- Covers the round service opening on top of a robot's head. A technician takes it off to check a belt.
- The opening is 64.2 mm in diameter, in a plate 8 mm thick.
- The plate has M3 threads 37 mm to each side of the opening's centre, on one line.
- Room above the plate: 46 mm radius round the centre. Nothing may reach below the plate.
- It is the highest part of the machine and is brushed by sleeves, so no screw head or sharp edge may stand out.
- No load beyond a hand's push.
- 100 a year, in a dry laboratory.

Everything here is round except two screws, so I turn the cap from black acetal rod and counterbore it on the mill. It carries nothing and needs no coating.

A spigot of 64 mm centres it in the opening with 0.1 mm all round. It is 4 mm long, half the plate's thickness, and has a 0.5 mm chamfer to find the hole.

The screws lie at a radius of 37 mm, and their 6.5 mm counterbores reach out to 40.3 mm. A diameter of 86 mm leaves metal outside them and still keeps 3 mm from the room's limit. The cap is 11 mm high: 7 mm under the screw heads and 4 mm of counterbore, so the heads end 1 mm below the top. A 1.5 mm chamfer takes the sharpness off the upper edge.

The model, in FreeCAD:

```python
"""Top cap."""

import FreeCAD as App
import Part
from FreeCAD import Vector

CLEARANCE = 3.4
COUNTERBORE = 6.5
LEAD_IN = 0.5

CAP_D, CAP_HEIGHT, CAP_SPIGOT, CAP_SPIGOT_HEIGHT = 86, 11, 64, 4
TOP_CAP_SCREWS = [Vector(0, y, 7) for y in (-37, 37)]


def passage(shape, screws, grip, sink):
    """Clearance holes for a set of screws, counterbored by sink."""
    for p in screws:
        shape = shape.cut(Part.makeCylinder(CLEARANCE / 2, grip, p, Vector(0, 0, -1)))
        shape = shape.cut(Part.makeCylinder(COUNTERBORE / 2, sink, p))
    return shape


lead_in = Part.makeCone(CAP_SPIGOT / 2 - LEAD_IN, CAP_SPIGOT / 2, LEAD_IN, Vector(0, 0, -CAP_SPIGOT_HEIGHT))
spigot = Part.makeCylinder(CAP_SPIGOT / 2, CAP_SPIGOT_HEIGHT - LEAD_IN, Vector(0, 0, LEAD_IN - CAP_SPIGOT_HEIGHT))
disc = Part.makeCylinder(CAP_D / 2, CAP_HEIGHT - 1.5)
rim = Part.makeCone(CAP_D / 2, CAP_D / 2 - 1.5, 1.5, Vector(0, 0, CAP_HEIGHT - 1.5))

cap = disc.multiFuse([spigot, lead_in, rim]).removeSplitter()
cap = passage(cap, TOP_CAP_SCREWS, 7, CAP_HEIGHT)

result = cap
Part.show(result)
```
